The roof of a small folding quadcopter also closes its four arm hinges. 100,000 a year. Origin on the ground under the rotor pattern, nose toward −y, mm.

- Hinge axes: (±52.3, −63) and (±49.5, 59). Lower post halves end at z 34 front, 32.5 rear; arm tops are at 39 and 37.5. The arms' bores are 5.5 at their narrowest.
- Open, the front arms point 31° forward of straight sideways, the rear ones 34° aft. To fold, they turn 134°, the front ones aft and the rear ones forward. In each, on its centre line and 6 out from the hinge axis, a sprung wedge (30° ramps, 0.8 crest) presses up with 8 N, 13 N while turning. It must hold the arm against its stop at both ends.
- A landing pushes up with 33 N beside a hinge.
- Lower shell's edge: z 39.2 at the nose, as far as y −22; along the waist 48.5 at y −13, falling to 47 at y 22; 37.7 at the tail, from y 27.
- 1.7 tapping screws from below: the hinges, (±24.3, −74), (±26, −33), (±25.7, 47.8). The lower shell's posts at the second and third of these places end at z 43.6, with seats 3.6 wide and 0.8 deep for this shell's bosses.
- GPS module: screws at (±11.5, −70), ears' top at z 44.2.
- Battery, 33 wide, top at z 42.2, slides out through the tail.
- A lamp lens in each front corner; warm air must escape.

The shell is a large, light cover with four small loaded places, so I mould it in ABS with 1.0 mm walls and thicken the hinge caps and the rim behind the waist to 1.3 mm.

Under each cap hangs the upper half of the hinge post, 5.4 mm at its root, with the screw's pilot hole in it. Round it runs a ring 1.8 mm wide at 6 mm radius, on which the wedge slides. The crest presses it with 13 N / (0.8 x 1.8 mm) = 9 MPa. A notch with 30° ramps lies 0.4 mm past each end of travel, so the wedge is still on the ramp when the arm meets its stop, and keeps pushing.

The mould parts along the seam, and its core also forms the battery mouth, whose lintel clears the pack by 0.3 mm. The lamp windows face forward and outward, so two slides form them, drawn straight ahead. Six vents in the roof let the warm air out.

The model, in CadQuery:

```python
"""Top shell."""

import math
import cadquery as cq

TOP_WALL = 1.0
CAP_WALL = 1.3
DRAFT, FINE_DRAFT, PIN_DRAFT = 1.0, 0.6, 0.7  # walls; ribs, bosses and bores; long pilot holes
CORNER, ROOT_ROUND = 0.5, 0.3  # radius of the inside corners between walls; at the feet of ribs and bosses
SHUT_DRAFT = 3  # the edges of notches in a wall, where the mould's halves shut on each other
SHELL_PILOT = 1.4
SHELL_BOSS = 3.4
SMALL_PILOT = 1.1
SMALL_BOSS = 3.0
FRONT_HINGE, FRONT_SWEEP = (52.3, -63, 31), -31
REAR_HINGE, REAR_SWEEP = (49.5, 59, 29.5), 34
FOLD = 134
ROOT_RADIUS, ROOT_FLARE, ROOT_LENGTH = 9.4, 1.4, 46
ROOT_SEAM = 8.2
ROOT_TOP = 11.5
ROOT_CHAMFER = 1.2
GROOVE_INSET, GROOVE_WIDTH, GROOVE_DEPTH = 3, 0.7, 0.3
HINGE_POST = 5.4
HINGE_SPLIT = 3
ROOT_SCREW = (-26, -4)  # in the rear roots
DETENT_RADIUS, TRACK_WIDTH = 6, 1.8  # the ring under each cap, on which the plunger runs
DETENT_RAMP, DETENT_CREST, DETENT_BITE, DETENT_LEAD = 30, 0.8, 0.55, 0.4  # each notch lies past its stop by the lead, so the ramp draws the arm home
NOSE_Y = -93
TAIL_Y = 52
FRONT_SEAM, REAR_SEAM = FRONT_HINGE[2] + ROOT_SEAM, REAR_HINGE[2] + ROOT_SEAM
SEAM = [(-22, FRONT_SEAM), (-13, 48.5), (22, 47), (27, REAR_SEAM)]  # y, z: it rises to the canopy's edge along the waist
EYE_INNER, EYE_OUTER = (16.8, -92.2), (30.2, -80)
SHOULDER_PLAN = [(7, NOSE_Y), EYE_INNER, EYE_OUTER, (32, -45), (31.8, -31), (29.5, -21.5), (24.5, -14)]
CANOPY_PLAN = [*SHOULDER_PLAN, (22.2, 35), (16, 45), (15.6, TAIL_Y)]
HIP_FRONT, HIP_Y = [(26, 30), (26, 40.5), (20, 42.8), (14, 48.6)], (32.5, TAIL_Y - 0.5)  # blends the rear roots into the tail
SHOULDER_X = (24, 29.5, 33.5)
ROOF = [  # y, the ridge's x and z, width and depth of the channel's side, z at each of SHOULDER_X
    (54, 14.2, 51.7, 1.5, -0.2, (44.2, 39.6, 36.2)),
    (38, 14.5, 54.2, 1.5, -0.2, (46.6, 42, 38.5)),
    (21, 14.9, 55.7, 1.5, -0.1, (48.5, 43.9, 40.3)),
    (-2, 15.4, 56.8, 1.6, 0.3, (50.9, 46.1, 41.7)),
    (-23, 15.6, 56.9, 1.8, 0.7, (52.4, 48, 42.6)),
    (-42, 15.8, 56, 2, 1.1, (52.6, 48.9, 43)),
    (-62, 16, 54, 2.3, 1.6, (51.5, 48.7, 43.2)),
    (-79, 16.2, 51.6, 2.7, 2.1, (50.2, 48, 43)),
    (-95, 16.3, 48.4, 3.1, 2.6, (47.6, 45.9, 41.8)),
]
ROOF_CROWN = 0.5
TAIL_BLEND = (46.5, 48.2, 5.7)  # rounds the roof into the tail: y and z of its centre, radius
VENTS, VENT_SIZE = [(18.7, 27), (19.3, 14), (19.9, 1)], (4.2, 7.8)
EYE_WINDOW = [(2, 44), (6, 41.4), (14.6, 41.4), (16, 43), (16, 44.8), (13.5, 46.6), (10, 47), (2, 47)]  # along the facet, z
EYE_BEVEL = 1.4  # at the inner end, so that the slides draw straight ahead
EYE_PLUG = [(s + EYE_BEVEL * (s < 7), z) for s, z in EYE_WINDOW]
SHELL_POSTS = [(24.3, -74), (26, -33)]
SHELL_POST_TOP = 43.6
SPIGOT = 0.8
RAIL_TOP = 22.55
GPS_Y = -70
GPS_Z = 43.4
GPS_BOARD = (20, 20, 0.8)
GPS_EAR = 11.5
PACK_HALF = 16.5
PACK_TOP = 42.2
MOUTH_HALF = PACK_HALF + 0.15  # half width of the battery's opening in the lower shell at the height RAIL_TOP, where the pack slides on rails; it widens from there up to the seam
CORNERS = {
    "front left": (1, FRONT_HINGE, FRONT_SWEEP, 79, (-27, 165)),
    "front right": (-1, FRONT_HINGE, FRONT_SWEEP, 78, (-19, 139)),
    "rear left": (1, REAR_HINGE, REAR_SWEEP, 90, (42, 227)),
    "rear right": (-1, REAR_HINGE, REAR_SWEEP, 0, (-48, 147)),
}
FRONT, REAR = list(CORNERS)[:2], list(CORNERS)[2:]
A_CORNERS = ["front left", "rear right"]  # seen from above these fold anticlockwise, and their rotors turn clockwise


def tan(degrees):
    return math.tan(math.radians(degrees))


def polar(radius, degrees):
    return radius * math.cos(math.radians(degrees)), radius * math.sin(math.radians(degrees))


def hand(corner):
    return 1 if corner in A_CORNERS else -1


def arm_place(corner):
    side, (x, y, z), sweep, *_ = CORNERS[corner]
    return cq.Location((side * x, y, z), (0, 0, 1), sweep if side > 0 else 180 - sweep)


def on_arm(corner, x, y, z=0):
    """The place of a point of the arm's frame, for either hand."""
    return arm_place(corner) * cq.Location((x, hand(corner) * y, z))


def eye_plane(side):
    """The nose's corner facet: x along it from its inner end, y the height above the floor, z outward."""
    along = cq.Vector(side * (EYE_OUTER[0] - EYE_INNER[0]), EYE_OUTER[1] - EYE_INNER[1], 0).normalized()
    level = cq.Vector(side * along.y, -side * along.x, 0)
    origin = cq.Vector(side * EYE_INNER[0], EYE_INNER[1], 0) + level * (FRONT_SEAM * tan(DRAFT))
    return cq.Plane(origin, along * side, level + cq.Vector(0, 0, tan(DRAFT)))


POSTS = [(side * x, y) for side in (1, -1) for x, y in SHELL_POSTS]
ROOT_POSTS = [*[arm_place(corner) for corner in CORNERS], *[on_arm(corner, *ROOT_SCREW) for corner in REAR]]
GPS_SCREWS = [(GPS_EAR, GPS_Y), (-GPS_EAR, GPS_Y)]


def both_sides(half):
    """An outline from its right half."""
    return [*half, *[(-x, y) for x, y in reversed(half)]]


def rectangle(x0, x1, y0, y1):
    return [(x0, y0), (x1, y0), (x1, y1), (x0, y1)]


def centred(at, size):
    return rectangle(at[0] - size[0] / 2, at[0] + size[0] / 2, at[1] - size[1] / 2, at[1] + size[1] / 2)


def outline(points, inset=0.0):
    """A flat wire through the points, its edges moved in by inset."""
    area = sum(a[0] * b[1] - b[0] * a[1] for a, b in zip(points, [*points[1:], points[0]]))
    corners = [cq.Vector(p[0], p[1], 0) for p in (points if area > 0 else points[::-1])]
    inward = [cq.Vector(0, 0, 1).cross(b - a).normalized() for a, b in zip(corners, [*corners[1:], corners[0]])]
    moved = [p + (inward[k - 1] + inward[k]) * (inset / (1 + inward[k - 1].dot(inward[k]))) for k, p in enumerate(corners)]
    return cq.Wire.makePolygon(moved, close=True)


def tiers(points, *levels):
    """A ruled solid through one outline at several (z, inset)."""
    return cq.Solid.makeLoft([outline(points, inset).moved(cq.Location((0, 0, z))) for z, inset in levels], True)


def drafted(points, z0, z1, draft=DRAFT, inset=0.0):
    """A prism that has the outline at z0 and narrows toward z1."""
    return tiers(points, (z0, inset), (z1, inset + abs(z1 - z0) * tan(draft)))


def rib(points, tip, root):
    """A rib or pad that has the outline at its tip and widens toward its root."""
    return drafted(points, tip, root, -FINE_DRAFT)


def notch(points, floor, mouth, draft=SHUT_DRAFT):
    """The cut for a notch in a wall, that has the outline at its floor and widens toward its mouth."""
    return drafted(points, floor, mouth, -draft)


def post(at, diameter, z0, z1, draft=FINE_DRAFT):
    """A round post, or the hole for one, that has the diameter at z0 and narrows toward z1."""
    plane = cq.Plane((at[0], at[1], z0), (1, 0, 0), (0, 0, 1 if z1 > z0 else -1))
    radius, height = diameter / 2, abs(z1 - z0)
    solid = cq.Solid.makeCone(radius, radius - height * tan(draft), height) if draft else cq.Solid.makeCylinder(radius, height)
    return solid.moved(cq.Location(plane))


def boss(at, diameter, tip, root):
    """A boss, or a counterbore, that has the diameter at its tip and widens toward its root."""
    return post(at, diameter, tip, root, -FINE_DRAFT)


def pin(at, diameter, z0, z1):
    return post(at, diameter, z0, z1, 0)


def is_hollow(at, sides, least):
    """Whether two faces, given with their normals at a point of their common edge, rise in front of each other there."""
    (one, normal), (other, other_normal) = sides
    if math.degrees(normal.getAngle(other_normal)) <= least:
        return False
    cosine, ahead, behind = normal.dot(other_normal), 0, 0
    for face, way in ((one, other_normal - normal * cosine), (other, normal - other_normal * cosine)):
        step = way.normalized() * 0.01
        ahead += face.distance(cq.Vertex.makeVertex(*(at + step).toTuple()))
        behind += face.distance(cq.Vertex.makeVertex(*(at - step).toTuple()))
    return ahead < behind


def inside_corners(shape, before=None, least=55):
    """The edges at which a part's faces meet in a hollow corner of that many degrees or more; with before, only those that it lacked."""
    known = set() if before is None else {edge.hashCode() for edge in before.Edges()}
    edges = [edge for edge in shape.Edges() if edge.hashCode() not in known]
    edges.sort(key=lambda edge: [round(at, 2) for at in edge.positionAt(0.5).toTuple()])
    sides = {edge.hashCode(): [] for edge in edges}
    for face in shape.Faces():
        for edge in face.Edges():
            if edge.hashCode() in sides:
                sides[edge.hashCode()].append((face, face.normalAt(edge.positionAt(0.5))))
    return [edge for edge in edges if len(sides[edge.hashCode()]) == 2 and is_hollow(edge.positionAt(0.5), sides[edge.hashCode()], least)]


def across(profile, half=100, inset=0.0):
    """A side profile (y, z), carried across the body."""
    plane = cq.Plane.named("YZ", (-half, 0, 0))
    return cq.Solid.extrudeLinear(outline(profile, inset).moved(cq.Location(plane)), [], cq.Vector(2 * half, 0, 0))


def lengthwise(profile, y0, y1, inset=0.0):
    """A front profile (x, z), carried along the body."""
    plane = cq.Plane.named("XZ", (0, y0, 0))
    return cq.Solid.extrudeLinear(outline(profile, inset).moved(cq.Location(plane)), [], cq.Vector(0, y1 - y0, 0))


def along_x(solid):
    """Lays a form on its side: its x, y, z become y, z, x."""
    return solid.moved(cq.Location(cq.Plane.named("YZ")))


def below_seam():
    return across([(-200, -50), (-200, FRONT_SEAM), *SEAM, (200, REAR_SEAM), (200, -50)], 200)


def root_outline(inset, z):
    """An arm root seen from above: round at the hinge, flaring toward the body."""
    radius = ROOT_RADIUS - inset
    x, y = polar(radius, 90 - ROOT_FLARE)
    wide = y + (ROOT_LENGTH + x) * tan(ROOT_FLARE)
    corners = [cq.Vector(*p, z) for p in ((x, y), (-ROOT_LENGTH, wide), (-ROOT_LENGTH, -wide), (x, -y))]
    arc = cq.Edge.makeThreePointArc(corners[3], cq.Vector(radius, 0, z), corners[0])
    return cq.Wire.assembleEdges([arc, *[cq.Edge.makeLine(a, b) for a, b in zip(corners, corners[1:])]])


def root_tiers(*levels):
    return cq.Solid.makeLoft([root_outline(inset, z) for z, inset in levels], True)


def roof_section(y, ridge_x, ridge_z, width, depth, shoulder, wall):
    """Across the canopy: a crowned channel between two ridges, and a shoulder on each side. The ridges are a little thicker, and lead the melt."""
    ridge = (ridge_x, ridge_z - 1.25 * wall)
    floor = (ridge_x - width + 0.15 * depth * wall, ridge_z - depth - wall)
    slope = [(x - wall * lean, z - wall * drop) for x, z, lean, drop in zip(SHOULDER_X, shoulder, (0.44, 0.67, 0.83), (0.9, 0.74, 0.56))]
    edges = [cq.Edge.makeThreePointArc(cq.Vector(-floor[0], y, floor[1]), cq.Vector(0, y, floor[1] + ROOF_CROWN), cq.Vector(floor[0], y, floor[1]))]
    for side in (1, -1):
        points = [cq.Vector(side * x, y, z) for x, z in (floor, ridge, *slope, (slope[-1][0], 30))]
        edges += [cq.Edge.makeLine(*points[:2]), cq.Edge.makeSpline(points[1:5], parameters=[0, 8.5, 15, 22]), cq.Edge.makeLine(*points[4:])]
    edges.append(cq.Edge.makeLine(cq.Vector(-slope[-1][0], y, 30), cq.Vector(slope[-1][0], y, 30)))
    return cq.Wire.assembleEdges(edges)


def top_body(wall=0.0):
    """The top shell's outside, carried on below the seam; with wall, the room inside it."""
    thick = wall * CAP_WALL / TOP_WALL  # the caps carry the hinges, and behind the waist the rim reaches in to the hull's edge
    plan = [(x - (thick - wall) * (y > 0), y) for x, y in CANOPY_PLAN]
    body = cq.Solid.makeLoft([roof_section(*row, wall) for row in ROOF])
    body = body.intersect(drafted(both_sides(plan), FRONT_SEAM - 4, 60, inset=wall - 4 * tan(DRAFT))).clean()
    y, z, radius = TAIL_BLEND
    blend = across(rectangle(y, y + 2 * radius, z, z + 2 * radius)).cut(along_x(pin((y, z), 2 * (radius - wall), -100, 100))).clean()
    body = body.cut(blend).clean()
    hip = lengthwise(both_sides(HIP_FRONT), 20, 60, wall)
    hip = hip.intersect(drafted(rectangle(-40, 40, *HIP_Y), 35, 50, inset=wall)).clean()
    hip = hip.intersect(drafted(both_sides([(20, 30), (26.5, 36), (26.5, 60)]), 34, 51, inset=wall)).clean()
    body = body.fuse(hip).clean()
    cap = root_tiers((ROOT_SEAM - 1, thick), (ROOT_TOP - ROOT_CHAMFER - thick / 2, thick + 0.1), (ROOT_TOP - thick, thick / 2 + ROOT_CHAMFER))
    return body.fuse(*[cap.moved(arm_place(corner)) for corner in CORNERS]).clean()


def vents():
    return [rib(centred((side * x, y), VENT_SIZE), 46, 60) for side in (1, -1) for x, y in VENTS]


def eye_outline(points, side):
    return [(side * s, z) for s, z in points]


def eye_window(side, reach=1.0):
    """Through the facet, and from there straight ahead."""

    def section(points, z, inset):
        return outline(eye_outline(points, side), inset).moved(cq.Location(eye_plane(side)) * cq.Location((0, 0, z)))

    ahead = section(EYE_WINDOW, 0.05, -reach * tan(DRAFT)).moved(cq.Location((0, -reach, 0)))
    return cq.Solid.makeLoft([section(EYE_PLUG, -TOP_WALL - 0.05, 0.05), section(EYE_WINDOW, 0.05, 0), ahead], True)


def battery_mouth(z0, z1, half, draft=SHUT_DRAFT):
    """The opening in the tail, from its sill or lintel toward the seam."""
    return notch(rectangle(-half, half, TAIL_Y - 3, TAIL_Y + 4), z0, z1, draft)


def upper_mouth():
    """Its upper part leans more, and meets the lower at the seam."""
    lintel, half = PACK_TOP + 0.3, PACK_HALF + 0.3
    flare = MOUTH_HALF + (REAR_SEAM - RAIL_TOP) * tan(SHUT_DRAFT) - half
    return battery_mouth(lintel, 35, half, math.degrees(math.atan(flare / (lintel - REAR_SEAM))))


def detent_track(corner, roof):
    """The ring that the beam bears on, with a notch for the plunger at each end of the fold."""
    ring = boss((0, 0), 2 * DETENT_RADIUS + TRACK_WIDTH, ROOT_SEAM, roof).cut(post((0, 0), 2 * DETENT_RADIUS - TRACK_WIDTH, ROOT_SEAM, roof)).clean()
    floor = ROOT_SEAM + DETENT_BITE + DETENT_LEAD * tan(DETENT_RAMP)
    vee = both_sides([(DETENT_CREST / 2 + 1.5 / tan(DETENT_RAMP), floor - 1.5), (DETENT_CREST / 2, floor)])
    notches = []
    for angle, past in ((0, -DETENT_LEAD), (FOLD, DETENT_LEAD)):
        place = cq.Location((0, 0, 0), (0, 0, 1), hand(corner) * angle) * cq.Location((DETENT_RADIUS, hand(corner) * past, 0))
        notches.append(across(vee, TRACK_WIDTH + 0.4).moved(place))
    return ring.cut(*notches).clean().moved(arm_place(corner))


def root_grooves():
    """The line round the panel on each root, closed across the rear ones."""
    depth, grooves = ROOT_TOP - GROOVE_DEPTH, []
    band = root_tiers((depth, GROOVE_INSET), (ROOT_TOP + 0.1, GROOVE_INSET - 0.05))
    band = band.cut(root_tiers((depth - 1, GROOVE_INSET + GROOVE_WIDTH - 0.1), (ROOT_TOP + 1, GROOVE_INSET + GROOVE_WIDTH + 0.1))).clean()
    for corner, (side, hinge, *_) in CORNERS.items():
        start = 32.2 if corner in FRONT else HIP_FRONT[0][0] + 0.4
        grooves.append(band.moved(arm_place(corner)).intersect(drafted(rectangle(side * start, side * 70, -80, 80), 30, 50, 0)).clean())
        if corner in REAR:
            grooves.append(rib(centred((side * start, 43), (GROOVE_WIDTH, 28)), hinge[2] + depth, hinge[2] + ROOT_TOP + 0.1))
    return grooves


def is_hip_step(edge):
    """Whether an edge runs straight along y, beside the hips."""
    if edge.geomType() != "LINE":
        return False
    direction = edge.tangentAt(0.5)
    return math.hypot(direction.x, direction.z) < 1e-6 and HIP_Y[0] <= edge.positionAt(0.5).y <= HIP_Y[1]


def make_top_shell():
    """Canopy and the caps of the four arm roots."""
    cap_roof = ROOT_TOP - CAP_WALL + 0.1
    shell = top_body().cut(below_seam()).clean()
    shell = shell.cut(top_body(TOP_WALL)).clean()
    # the corners between its walls are rounded, but for the low steps from the hips to the rear caps; then the creases under the shoulders and the ridges
    shell = shell.fillet(CORNER, [edge for edge in inside_corners(shell, least=47) if edge.Length() > 3.8 and not is_hip_step(edge)])
    shell = shell.fillet(CORNER, [edge for edge in inside_corners(shell, least=42) if edge.Length() > 7 and NOSE_Y <= edge.positionAt(0.5).y <= 0])
    shell = shell.fillet(ROOT_ROUND, sorted(inside_corners(shell, least=25), key=lambda edge: edge.Length())[-2:])
    shell = shell.cut(upper_mouth()).clean()
    shell = shell.cut(*vents(), eye_window(1), eye_window(-1)).clean()
    for groove in root_grooves():
        shell = shell.cut(groove).clean()
    # the detents' tracks, and the upper halves of the hinge posts
    before = shell
    shell = shell.fuse(*[detent_track(corner, cap_roof) for corner in CORNERS]).clean()
    shell = shell.fillet(ROOT_ROUND, [edge for edge in inside_corners(shell, before) if edge.IsClosed()])
    before = shell
    shell = shell.fuse(*[post((0, 0), HINGE_POST if k < len(CORNERS) else SHELL_BOSS + 0.2, cap_roof, HINGE_SPLIT).moved(place) for k, place in enumerate(ROOT_POSTS)]).clean()
    shell = shell.fillet(ROOT_ROUND, [edge for edge in inside_corners(shell, before) if edge.geomType() == "CIRCLE"])
    shell = shell.cut(*[post((0, 0), SHELL_PILOT, HINGE_SPLIT, ROOT_SEAM + 1, PIN_DRAFT).moved(place) for place in ROOT_POSTS]).clean()
    # bosses for the shell screws and the GPS module
    mid_wall = top_body(TOP_WALL / 2)
    for at in POSTS:
        before = shell
        shell = shell.fuse(boss(at, SHELL_BOSS, SHELL_POST_TOP - SPIGOT, 60).intersect(mid_wall).clean()).clean()
        shell = shell.fillet(ROOT_ROUND, inside_corners(shell, before))
        shell = shell.cut(post(at, SHELL_PILOT, SHELL_POST_TOP - SPIGOT, SHELL_POST_TOP + 5.4, PIN_DRAFT)).clean()
    for at in GPS_SCREWS:
        before = shell
        shell = shell.fuse(boss(at, SMALL_BOSS, GPS_Z + GPS_BOARD[2], 60).intersect(mid_wall).clean()).clean()
        shell = shell.fillet(ROOT_ROUND, inside_corners(shell, before))
        shell = shell.cut(pin(at, SMALL_PILOT, GPS_Z, GPS_Z + 6)).clean()
    return shell


result = cq.Workplane(obj=make_top_shell())
```
